- An operator turns this part by hand to lock a shoe last on a robot's peg, and to free it again.
- It runs on an M5 rod that can't turn, and pulls the rod through the peg with up to 2 kN.
- It bears on the peg's end face, Ø18 with a 0.6 mm chamfer round it and a Ø5.5 bore. That face stands only 0.3 mm proud of a flat bracket, which the part must not touch.
- From the peg's end the rod reaches 31.7 mm outward.
- A round flange of the arm, Ø75, has its axis 60 mm from the rod's.
- Hand torque: up to 2 N m, many times a day.
- 1,500 a year.

Fingers need a good radius but also room beside the arm's flange, whose edge is 22.5 mm from the rod. A Ø30 grip leaves 7.5 mm there, too little for a finger, so the hand takes it from the free sides. 2 N m then takes 2 / 0.015 = 133 N at the rim, 67 N each from thumb and fingers.

A smooth rim wouldn't be enough: at a friction of 0.5, thumb and fingers would each have to squeeze with 133 N, where a strong pinch gives about 100 N. So the rim has six flutes of 4 mm radius, 2 mm deep, over the grip's full height, and the hand pushes on their flanks. Over their outer half these lean 45 degrees or more, where the same friction holds three times the squeeze. That half is only 1 mm deep, though, so just a tenth of the squeeze is counted there, and the rest at 0.5. That makes 0.1 x 3 + 0.9 x 0.5 = 0.75 times, and thumb and fingers each squeeze with 67 / 0.75 = 89 N at the full 2 N m, just within a strong pinch.

The grip is 11 mm high and stands on a Ø20 hub 10 mm long, which keeps the fingers off the bracket. The hub's flat end covers the Ø18 peg face. At 2 kN the pressure there is about 10 MPa.

The M5 hole runs through all 21 mm, so the rod can pass as far as it likes, and the long thread lowers the mean pressure on its flanks. The knob is turned from brass CW614N bar, with 0.8 mm chamfers where the hand grips; the flutes are milled, and their edges brushed round. Aluminium 6061-T6 wouldn't last: the first turns of the thread carry most of the 2 kN, and aluminium galls and wears on a steel rod when it is worked many times a day. Brass runs well on steel. The knob weighs 84 g in it, where aluminium would weigh 27.

The model, in CadQuery:

```python
"""Knob, of brass CW614N. The origin lies on the peg's end face, where the hub bears; outward, away from the peg, is -z."""

import cadquery as cq

EDGE = 0.4  # chamfer round the hub's flat end
KNOB_R = 15
KNOB_H = 11
KNOB_HUB_R = 10
KNOB_HUB_H = 10
FLUTES, FLUTE_R, FLUTE_DEEP = 6, 4, 2  # in the grip's rim, for the hand to push on

grip = (
    cq.Workplane("XY", origin=(0, 0, -KNOB_HUB_H - KNOB_H))
    .circle(KNOB_R)
    .extrude(KNOB_H)
    .edges("%CIRCLE")
    .chamfer(0.8)
)

hub = (
    cq.Workplane("XY")
    .circle(KNOB_HUB_R)
    .extrude(-KNOB_HUB_H)
    .faces(">Z")
    .edges()
    .chamfer(EDGE)
)

flutes = (
    cq.Workplane("XY", origin=(0, 0, -KNOB_HUB_H - KNOB_H - 1))
    .polarArray(KNOB_R + FLUTE_R - FLUTE_DEEP, 0, 360, FLUTES)
    .circle(FLUTE_R)
    .extrude(KNOB_H + 2)  # runs out at both ends of the grip, clear of the hub
)

result = (
    grip.union(hub)
    .faces(">Z")
    .workplane(origin=(0, 0, 0))
    .hole(2 * 2.5)
    .cut(flutes)
)
```
